We need the middle storey of a small folding quadcopter's body. It closes the four arm hinges from above and gives the arms their end stops. Measure from the body's middle, z from the ground, nose toward −y, in mm.

It sits on the lower shell at z 20, outline 31.6 wide, y −40.3 to 37. The canopy's edge lies on it along a smooth wave: z 30.6 at y −40, 28.8 at −28, 30.8 at 6, 29.1 at 30.

Arms pivot at (±27.1, −30.3) and (±27, 32). They are 5.6 wide, z 17 to 22.5, with an 8.6 ring round a 3.5 bore at the pivot, and a rib up to z 23 that starts 7 from it. Open, they point 41° ahead of and 35° behind abeam; they fold 135° toward each other. The lower shell's half posts end at z 20.5, and 1.4 x 8 screws come up through them from seats at z 16.

A 4 mm button passes the tail at z 25.4. A bezel looks 16° down, its rim centred on (0, −38.8, 20). Its 22 mm disc seats 1.6 behind the rim, and a 15 mm neck enters from there. Yearly need: 50,000.

The screws arrive from below, so this part can hold their threads and leave the top clean. I mould it in ABS with 1 mm walls, parted at z 20. With an upright back, the nose wall behind the bezel would grow from 0.9 mm at the seam to about 3 mm beside the top of the neck, and would sink and slow the moulding. So its back slopes parallel to the bezel's seat, 1 mm behind it; the upper mould half forms that face through the canopy's opening. The flanks lean inward above it and would trap that half, so both corners are filled, by less than 1 mm, and it lifts straight out.

Each shoulder roof carries a ribbed pad that ends 0.075 mm above the arm, and a 3.4 mm half post down to z 20.5. The 1.1 mm pilot inside gives the screw 3.5 mm of plastic.

The fork is open from one stop to the other. Its edge meets the arm's flank when open. A wall about 1 mm thick, starting 5 mm from the pivot, meets the folded arm. It reaches down to z 16.8, so it stands beside the arm's full height. The fork's roof is at z 23.2 and clears the arm's rib.

The gabled shoulders flare into the body, which spreads a knock on an arm over more wall. The button's 4.4 mm hole faces the tail, across the mould's opening, and costs one slide.

The part in CadQuery (millimetres):

```python
"""Upper frame."""

import cadquery as cq
from math import cos, radians, sin, tan

WALL = 1.0
DRAFT = 1.5
FINE_DRAFT = 0.6
POST_DRAFT = 1
PLAY = 0.2
SEAM_Z = 20
UPPER_ROWS = [(SEAM_Z, 15.8, -40.3, 37), (38, 13.8, -40, 36.6)]
NOSE_START_Y = -8
NOSE_FULLNESS = 0.83
TAIL_R = 2.5
CANOPY_SEAM = [(-44, 31.6), (-40, 30.6), (-35, 29.2), (-28, 28.8), (-17, 29.6), (-5, 30.5), (6, 30.8), (18, 30.2), (30, 29.1), (40, 28.2)]
BEZEL_AT = (0, -38.8, SEAM_Z)
BEZEL_TILT = 16
BEZEL_SEAT = 1.6
BEZEL_NECK_R = 7.5
BULKHEAD_Y = -36.1
NOSE_CORE = (13.5, -39.1)  # half width and nose of the upper mould half where it passes the canopy's edge
FRONT = (27.1, -30.3, -41, 1)
REAR = (27, 32, 35, -1)
FOLD = 135
SHOULDER_R = 5.6
SHOULDER_SPREAD = {FRONT: (3, 0), REAR: (0, 5)}
SHOULDER_REACH = {FRONT: 1, REAR: -0.1}
SHOULDER_EDGE = 0.5
EAVE_Z = 25.3
RIDGE_Z = 26.4
ROOT_FILLETS = (4.5, 2.5)  # on the side that the arm folds to, and on the other
ROOT_FLARE = {FRONT: (14.9, 3.2, 6.5), REAR: (15.5, 1.4, 4.2)}  # where that other side meets the hull, and how it runs on into it: inward and along
FORK_Z = (16.6, 23.2)
POST_D = 3.4
POST_JOINT_Z = 20.5
PAD_D = 5.2
PAD_RIB = (3.6, 0.9)  # reach and width of the crossed ribs that the ring turns on
END_PLAY = 0.15  # both ends together
STOP_WALL_START = 5
ARM_HALF = 2.8
ARM_Z = (17, 22.5)
PILOT_D = 1.1
BUTTON_D = 4
BUTTON_Z = 25.4
BUTTON_Y = (34.5, 35.5, 37.5)  # its flange stands 0.3 off the wall
BEZEL_PLANE = cq.Plane(BEZEL_AT, (1, 0, 0), (0, cos(radians(BEZEL_TILT)), sin(radians(BEZEL_TILT))))


def polar(r, angle):
    return cq.Vector(r * cos(radians(angle)), r * sin(radians(angle)))


def pin(at, d, z0, z1, draft=FINE_DRAFT):
    """A round boss or core pin that is d across at z0 and narrows toward z1."""
    height = abs(z1 - z0)
    foot, way = cq.Vector(at[0], at[1], z0), cq.Vector(0, 0, z1 - z0)
    if draft:
        solid = cq.Solid.makeCone(d / 2, d / 2 - height * tan(radians(draft)), height, foot, way)
    else:
        solid = cq.Solid.makeCylinder(d / 2, height, foot, way)
    return cq.Workplane(obj=solid)


def drafted(outline, z0, z1, draft=DRAFT):
    """A flat outline raised from z0 to z1, narrowing on the way."""
    raised = outline.extrude(abs(z1 - z0), taper=draft)
    if z1 < z0:
        raised = raised.mirror("XY")
    return raised.translate((0, 0, z0))


def rib(x0, x1, y0, y1, z0, z1, draft=FINE_DRAFT):
    """A block that has these sizes at z0 and narrows toward z1."""
    base = cq.Workplane("XY").moveTo((x0 + x1) / 2, (y0 + y1) / 2).rect(abs(x1 - x0), abs(y1 - y0))
    return drafted(base, z0, z1, draft)


def hull_outline(z, half, nose, tail, corner):
    bow = NOSE_START_Y + NOSE_FULLNESS * (nose - NOSE_START_Y)
    return (
        cq.Workplane("XY", origin=(0, 0, z))
        .moveTo(0, nose)
        .bezier([(NOSE_FULLNESS * half, nose), (half, bow), (half, NOSE_START_Y)], includeCurrent=True)
        .lineTo(half, tail - corner)
        .tangentArcPoint((-corner, corner))
        .lineTo(corner - half, tail)
        .tangentArcPoint((-corner, -corner))
        .lineTo(-half, NOSE_START_Y)
        .bezier([(-half, bow), (-NOSE_FULLNESS * half, nose), (0, nose)], includeCurrent=True)
        .wire()
        .val()
    )


def hull(inset=0.0):
    """The body above the main seam; with an inset, the room inside it."""
    rows = [hull_outline(z, half - inset, nose + inset, tail - inset, TAIL_R - inset) for z, half, nose, tail in UPPER_ROWS]
    return cq.Workplane(obj=cq.Solid.makeLoft(rows))


def under_canopy_seam():
    (front, front_z), (back, _) = CANOPY_SEAM[0], CANOPY_SEAM[-1]
    return (
        cq.Workplane("YZ")
        .moveTo(front, 0)
        .lineTo(front, front_z)
        .spline(CANOPY_SEAM[1:], includeCurrent=True)
        .lineTo(back, 0)
        .close()
        .extrude(50)
        .mirror("YZ", union=True)
    )


def at_shoulder(shoulder, along, beside, turn=0):
    """From a left pivot, along the open arm (or turned from it toward the fold) and beside it on the side that the arm folds to."""
    x, y, angle, way = shoulder
    heading = angle + way * turn
    return cq.Vector(x, y) + polar(along, heading) + polar(beside, heading + way * 90)


def at_pivots(feature, *sizes):
    """A feature of one shoulder, at all four."""
    pair = feature(FRONT, *sizes).union(feature(REAR, *sizes))
    return pair.union(pair.mirror("YZ"))


def corner_arc(before, corner, after, radius):
    """The ends of the arc that rounds a corner."""
    back, on = (before - corner).normalized(), (after - corner).normalized()
    reach = radius / tan(back.getAngle(on) / 2)
    return corner + back * reach, corner + on * reach


def shoulder_outline(shoulder, inset=0.0):
    """A round-ended stub that flares into the hull on both sides."""
    x, y, angle, way = shoulder
    r, (spread, shut_spread), flank = SHOULDER_R - inset, SHOULDER_SPREAD[shoulder], UPPER_ROWS[0][1] - 0.3 - inset
    centre = at_shoulder(shoulder, SHOULDER_REACH[shoulder], 0)
    open_start, shut_start = centre + polar(r, angle + way * (90 - spread)), centre + polar(r, angle - way * (90 - shut_spread))
    open_way, shut_way = polar(1, angle - way * spread), polar(1, angle + way * shut_spread)
    open_root = open_start - open_way * ((open_start.x - flank) / open_way.x)
    shut_flank, inward, along = ROOT_FLARE[shoulder]
    shut_root = shut_start - shut_way * ((shut_start.x - shut_flank + inset) / shut_way.x)
    flare_end, shut_end = open_root + cq.Vector(-1.6, way * 6), shut_root - cq.Vector(inward, way * along)
    open_arc = corner_arc(flare_end, open_root, open_start, ROOT_FILLETS[0] + inset)
    shut_arc = corner_arc(shut_start, shut_root, shut_end, ROOT_FILLETS[1] + inset)
    return (
        cq.Workplane("XY")
        .moveTo(10, flare_end.y)
        .lineTo(flare_end.x, flare_end.y)
        .lineTo(open_arc[0].x, open_arc[0].y)
        .tangentArcPoint(open_arc[1], relative=False)
        .lineTo(open_start.x, open_start.y)
        .threePointArc(centre + polar(r, angle), shut_start)
        .lineTo(shut_arc[0].x, shut_arc[0].y)
        .tangentArcPoint(shut_arc[1], relative=False)
        .lineTo(shut_end.x, shut_end.y)
        .lineTo(10, shut_end.y)
        .close()
    )


def under_gable(shoulder, drop):
    angle = shoulder[2]
    half, eave = 3 * SHOULDER_R, RIDGE_Z - 3 * (RIDGE_Z - EAVE_Z) - drop
    return (
        cq.Workplane(cq.Plane(at_shoulder(shoulder, -40, 0), polar(1, angle + 90), polar(1, angle)))
        .polyline([(-half, 0), (half, 0), (half, eave), (0, RIDGE_Z - drop), (-half, eave)])
        .close()
        .extrude(80)
    )


def on_rim(edge):
    """Whether an edge lies between a shoulder's flank and its roof, outside the hull."""
    return SEAM_Z + 1 < edge.BoundingBox().zmin < RIDGE_Z - 0.1 and edge.Center().x > 11


def shoulder_body(shoulder, inset=0.0):
    body = drafted(shoulder_outline(shoulder, inset), SEAM_Z, RIDGE_Z + 1).intersect(under_gable(shoulder, inset))
    return body if inset else body.edges().filter(on_rim).fillet(SHOULDER_EDGE)


def half_body(inset=0.0):
    return hull(inset).union(at_pivots(shoulder_body, inset))


def fork_opening(shoulder, beside, z0, z1):
    """The gap that the arm sweeps, from the open stop to a line this far beside the folded arm."""
    gap = [
        at_shoulder(shoulder, 0, -ARM_HALF),
        at_shoulder(shoulder, 9, -ARM_HALF),
        at_shoulder(shoulder, 9, 9),
        at_shoulder(shoulder, 9 * tan(radians(180 - FOLD) / 2), 9),
        at_shoulder(shoulder, 9, -9, FOLD),
        at_shoulder(shoulder, 16, 0, FOLD),
        at_shoulder(shoulder, 16, beside, FOLD),
        at_shoulder(shoulder, 0, beside, FOLD),
        at_shoulder(shoulder, 0, 0),
    ]
    return drafted(cq.Workplane("XY").polyline(gap).close(), z0, z1, FINE_DRAFT)


def behind_bezel(depth):
    """All that lies in front of a plane this far behind the bezel's rim."""
    return cq.Workplane(BEZEL_PLANE).workplane(offset=depth).rect(28, 32).extrude(-12)


def neck_hole():
    return cq.Workplane(obj=cq.Solid.makeCone(BEZEL_NECK_R + 0.2, BEZEL_NECK_R + 0.1, 6, BEZEL_PLANE.origin, BEZEL_PLANE.zDir))


def nose_core():
    """The upper mould half behind the nose wall: parallel to the bezel's seat, and narrowing downward so that it lifts out."""
    half, nose = NOSE_CORE
    rows = [hull_outline(z, half - step, nose + step, 0, TAIL_R - WALL) for z, step in ((SEAM_Z - 1, 0.13), (SEAM_Z + 11, 0))]
    return cq.Workplane(obj=cq.Solid.makeLoft(rows)).cut(behind_bezel(BEZEL_SEAT + WALL))


def make_upper_frame():
    return (
        half_body()
        .intersect(under_canopy_seam())
        .cut(half_body(WALL).cut(rib(-14, 14, -45, BULKHEAD_Y, 35, SEAM_Z - 1)))
        .cut(behind_bezel(BEZEL_SEAT))
        .cut(neck_hole())
        .cut(nose_core())
        .cut(at_pivots(fork_opening, ARM_HALF, SEAM_Z - 1, FORK_Z[1]))
        .union(at_pivots(fold_stop))
        .union(at_pivots(upper_post))
        .cut(at_pivots(pin, PILOT_D, POST_JOINT_Z, EAVE_Z - 0.4, 0))
        .cut(button_hole())
    )


def button_hole(length=4):
    return cq.Workplane("XZ", origin=(0, BUTTON_Y[1] - 0.3, BUTTON_Z)).circle(BUTTON_D / 2 + PLAY).extrude(-length)


def upper_post(shoulder):
    """A pad with crossed ribs from the shell to the ring's face, and half of the post beyond it."""
    x, y, angle, way = shoulder
    reach, width = PAD_RIB
    foot, seat, tip = RIDGE_Z, ARM_Z[1] + END_PLAY / 2, POST_JOINT_Z + 0.3
    post = pin(shoulder, PAD_D - 0.4, foot, seat, POST_DRAFT)
    for turn in (0, 90):
        arm = rib(-reach, reach, -width / 2 - 0.03, width / 2 + 0.03, foot, seat)
        post = post.union(arm.rotate((0, 0, 0), (0, 0, 1), angle + turn).translate((x, y, 0)))
    post = post.union(pin(shoulder, POST_D, seat, tip)).union(pin(shoulder, POST_D - 0.1, tip, POST_JOINT_Z, 35))
    return post.intersect(under_gable(shoulder, WALL / 2))


def fold_stop(shoulder):
    """The wall inside the fork that the folded arm meets."""
    near, far = ARM_HALF - 0.07, ARM_HALF + WALL + 0.07
    corners = [(STOP_WALL_START, near), (15, near), (15, far), (STOP_WALL_START, far)]
    strip = cq.Wire.makePolygon([at_shoulder(shoulder, *p, FOLD) for p in corners], close=True)
    wall = cq.Sketch().face(shoulder_outline(shoulder, 0.2).val()).face(strip, mode="i")
    return drafted(cq.Workplane("XY").placeSketch(wall), RIDGE_Z, FORK_Z[0] + PLAY, FINE_DRAFT).intersect(under_gable(shoulder, WALL / 2))


result = make_upper_frame()
```
